Each canopy door is held open by a hook of 8 mm rod that turns in the sill. One design of bracket shall serve at two places per door: as upper bearing of the hook's upright heel, and 300 mm along the sill as the place where its tip is parked.

Heights are from the sill's top; distances in from the wall's outer face.
- Sill: 3.4 mm steel, 70 mm wide. The heel passes through a 9 mm hole, 60 mm in.
- A threshold angle covers the sill to 50 mm in.
- Hook: level run at 44 mm, tip ending at 14 mm.
- Cross pin through the heel: 3 mm thick, 16 mm long, resting on the sill. The bracket must stop it after 20 to 28 mm of lift, so that the hook cannot be lost.
- Wind on the door: 200 N in the hook's level run, 35° from square to the sill.
- Outdoors.
- 3,200 a year.

Both places need the same thing: a hole held at a set height above the sill. A small bridge gives that. I fold it from 2.28 mm DC01, laser-cut, with two bends, and weld its feet to the sill before coating.

It is 50 mm long, 30 mm high and 18 mm wide. The width fits the 20 mm strip between threshold and sill edge. One 9 mm hole in the top takes the 8 mm rod.

The height settles both jobs. At the heel, the pin meets the underside after 30 - 2.3 - 3 = 24.7 mm of lift. At the parking place, the tip reaches 16 mm below the top, so that lift frees it with almost 9 mm to spare. The level run clears the bridge by 10 mm.

Wind loads the bearing with about 200 x 46 / 31 = 300 N. The part along the sill is 170 N and bends the two legs the weak way, at about 95 MPa; the part across adds about 28 MPa.

CAD program (OpenSCAD, mm):

```openscad
// Hook bracket.

$fn = 96;

TANK_T = 2.28;
BEND_R = 2.5;  // inside the bend
HOOK_HOLE = 9;
HOOK_BRACKET_L = 50;
HOOK_BRACKET_W = 18;
HOOK_BRACKET_H = 30;
eps = 0.01;


// A rectangle standing on y = 0, with its top corners rounded; below extends it downwards.
module arch(width, height, r, below = 0) {
    hull() {
        translate([-width / 2, -below])
            square([width, height - r + below]);
        for (side = [-1, 1])
            translate([side * (width / 2 - r), height - r])
                circle(r);
    }
}


// The section of the folded sheet.
module folded(t) {
    difference() {
        arch(HOOK_BRACKET_L, HOOK_BRACKET_H, BEND_R + t);
        arch(HOOK_BRACKET_L - 2 * t, HOOK_BRACKET_H - t, BEND_R, below = eps);
    }
}


difference() {
    rotate([90, 0, 0])
        linear_extrude(HOOK_BRACKET_W, center = true)
            folded(TANK_T);
    cylinder(d = HOOK_HOLE, h = HOOK_BRACKET_H + eps);
}
```
